Hanging from the lid of a baking mould, this piece forms the inside of an edible pocket and heats it from within. It is drawn out of the fresh shell, nearly straight, at every bake.

Positions are (x, y) on the lid's underside, z = 0, in mm.

- Cavity around it: a lens 94 × 57 at z 0 and 63 × 37 at z -108, centred on (0, 6), its long axis 68° from x at the top and 52° at the floor.
- Shell wall 3 to 6 at the sides and up to 10 at the floor.
- Through the 13 mm lid come a 16 × 100 heater at (-6.5, 1), a 6 × 25 thermal fuse at (-8, 20.5) and a 3 × 30 sensor at (-10, -13).
- M5 screws at (-9, -24) and (10, 35); 4 mm dowels at (10, 4) and (3, 26).
- Steam must not reach these holes.
- 210 °C, food contact, ten a year.

Release from the shell governs the shape. The core is 100 mm long, twists with the cavity and tapers from 50 mm thick at the root to 27.5 mm at the tip, or 6.4° a side. The cavity tapers only 5.3°, so the wall grows from 3.5 to 5.5 mm downward, with 8 mm at the floor.

It is 6061, milled tip up on a stub that is faced off afterwards, so the whole taper is cut in one clamping. Aluminium carries the heat of a single cartridge out to the lens's thin tips.

The heater's bore goes 87.5 mm into the core, which leaves 12.5 mm at the tip but only about 3 mm of side wall at its deepest. Fuse and sensor have short bores beside it.

One O-ring groove, 2 mm wide and 1.15 mm deep, encloses every hole in the top face. A 1.5 mm cord in it is squeezed by 23%. Two dowels fix the core's position on the lid.

The model, in build123d:

```python
"""Core."""

import math
from types import SimpleNamespace
from build123d import *

def both_sides(corners):
    """An outline from its half on the +y side."""
    return [*corners, *[(x, -y, *radius) for x, y, *radius in reversed(corners) if y]]


def on(point, way, across=None):
    """A place on a face: its z looks out of the face."""
    return Plane(point, x_dir=across, z_dir=way).location


UP = (0, 0, 1)
FORE = (-1, 0, 0)
AFT = (1, 0, 0)
SIDES = (-1, 1)  # near, far
PITCH = {3: 0.5, 4: 0.7, 5: 0.8, 6: 1, 8: 1.25, 10: 1.5}
LEAD_IN = 0.3
DOWEL_D = 4
DOWEL_IN = 6
CAVITY_Y = 6
CAVITY_H = 108
CAVITY_TIP_R = 7
CORE_L = 100
SHELL_T, SHELL_LOW = 3.5, 5.5  # the baked wall at the rim and at the bottom. The shell has 93 cm3, so a dose of 65 g of mix (60 cm3) leaves a third to foam into
HORN_H = 15
MOUTH, FLOOR = (37, 28.5), (19.5, 18.5)  # the lens: its tips from the middle along y, and its half thickness
HEATER_D, CORE_HEATER_D, HEATER_L, FUSE_D, FUSE_L = 10, 16, 100, 6, 25  # each zone has 500 W, against up to 300 W that the open lid and core lose at baking heat
PROBE_D = 3
PROBE_LONG = 30
PROBE_SCREW = 8
LID_T = 13
CORE_SCREWS = [(-9, -24), (10, 35)]
CORE_DOWELS = [(10, 4), (3, 26)]
ON_LENS = Pos(0, CAVITY_Y) * Rot(0, 0, math.degrees(math.atan2(MOUTH[0], HORN_H)))
CORE_SEAL, CORE_GROOVE_W, CORE_GROOVE_H = both_sides([(-43, 0, 6.5), (-18, 19, 25), (18, 19, 25), (43, 0, 6.5)]), 2, 1.15  # O-ring 57 x 1.5 round all holes in the core


def heating(face, way, heaters, retainers, fuse, earth, probe, d=HEATER_D):
    """The places of one zone's heaters, their retaining screws, its thermal fuse, its earth screw and its thermocouple."""
    spots = lambda points: [on((x, y, face), way) for x, y in points]
    return SimpleNamespace(d=d, heaters=spots(heaters), retainers=spots(retainers), fuse=spots([fuse])[0], earth=on((*earth[0], face), way, earth[1]), probe=probe)


CORE_HEAT = heating(LID_T, UP, [(-6.5, 1)], [(-8, 13)], (-8, 20.5), ((-30, 29), AFT), on((-10, -13, LID_T), UP, FORE), CORE_HEATER_D)


def heading(a, b):
    return math.degrees(math.atan2(b[1] - a[1], b[0] - a[0]))


FROM_TOP = (Align.CENTER, Align.CENTER, Align.MAX)


def path(corners, origin=(0, 0), closed=True):
    """A line through corners (x, y), or (x, y, radius) where one is rounded."""
    points, turns, edges = [Vector(c[0] - origin[0], c[1] - origin[1]) for c in corners], [], []
    for k, (here, corner) in enumerate(zip(points, corners)):
        back, ahead = (points[k - 1] - here).normalized(), (points[(k + 1) % len(points)] - here).normalized()
        radius, half = (*corner, 0)[2], math.radians(back.get_angle(ahead)) / 2
        if radius:
            run = radius / math.tan(half)
            turns.append([here + back * run, here + (back + ahead).normalized() * (radius / math.sin(half) - radius), here + ahead * run])
        else:
            turns.append([here])
    for turn, following in zip(turns, turns[1:] + turns[:closed]):
        if len(turn) == 3:
            edges.append(Edge.make_three_point_arc(*turn))
        if (following[0] - turn[-1]).length > 1e-6:
            edges.append(Edge.make_line(turn[-1], following[0]))
    return Wire(edges)


def band(corners, width):
    """A band of even width along a closed outline."""
    middle = path(corners)
    return Face(middle.offset_2d(width / 2), [middle.offset_2d(-width / 2)])


def lens(reach, half, inset=0):
    """The cavity's section: two flat arcs between round tips, whose middles lie HORN_H to either side of the centre along x."""
    long, tip, half = math.hypot(HORN_H, reach), CAVITY_TIP_R - inset, half - inset
    radius = (long ** 2 + half ** 2 - tip ** 2) / (2 * (half - tip))
    x, y = long * radius / (radius - tip), (radius - half) * tip / (radius - tip)
    arcs = [[(s * x, s * y), (0, s * half), (-s * x, s * y)] for s in SIDES] + [[(s * x, y), (s * (long + tip), 0), (s * x, -y)] for s in SIDES]
    face = Face(Wire([Edge.make_three_point_arc(*arcs[k]) for k in (0, 3, 1, 2)]))
    return Pos(0, CAVITY_Y) * Rot(0, 0, heading((0, 0), (HORN_H, reach))) * face


def drill(d, depth):
    """A hole into the face, at each place that is open."""
    Cylinder(d / 2, depth, align=FROM_TOP, mode=Mode.SUBTRACT)


def seat(d, depth):
    """A bore that fits something, with its lead-in."""
    drill(d, depth)
    Cone(d / 2, d / 2 + LEAD_IN, LEAD_IN, align=FROM_TOP, mode=Mode.SUBTRACT)


def tap(d, depth, fine=None):
    """A blind thread; the drill goes two pitches deeper."""
    pitch = fine or PITCH[d]
    drill(d, depth)
    drill(d - pitch, depth + 2 * pitch)


def drill_heating(zone, probe_length, drop=0):
    """The bores of one heating zone; drop is how far its face lies above the piece."""
    below = lambda places: [p * Pos(0, 0, -drop) for p in places]
    with Locations(*below(zone.heaters)):
        seat(zone.d, HEATER_L - drop + 0.5)
    with Locations(*below([zone.fuse])):
        seat(FUSE_D + 0.1, FUSE_L - drop + 0.5)
    with Locations(*below([zone.probe])):
        drill(PROBE_D + 0.1, probe_length - drop + 0.5)
    if not drop:
        with Locations(*zone.retainers, zone.earth):
            tap(4, 8.5)
        with Locations(zone.probe * Pos(PROBE_SCREW, 0)):
            tap(3, 7.5)


share = CORE_L / CAVITY_H
with BuildPart() as core:
    with BuildSketch():
        add(lens(*MOUTH, SHELL_T))
    with BuildSketch(Plane.XY.offset(-CORE_L)):
        add(lens(*[a + (b - a) * share for a, b in zip(MOUTH, FLOOR)], SHELL_LOW))
    loft(ruled=True)
    with BuildSketch(ON_LENS):
        add(band(CORE_SEAL, CORE_GROOVE_W))
    extrude(amount=-CORE_GROOVE_H, mode=Mode.SUBTRACT)
    with Locations(*CORE_SCREWS):
        tap(5, 14)
    with Locations(*CORE_DOWELS):
        seat(DOWEL_D, DOWEL_IN + 0.5)
    drill_heating(CORE_HEAT, PROBE_LONG, LID_T)

result = core.part
```
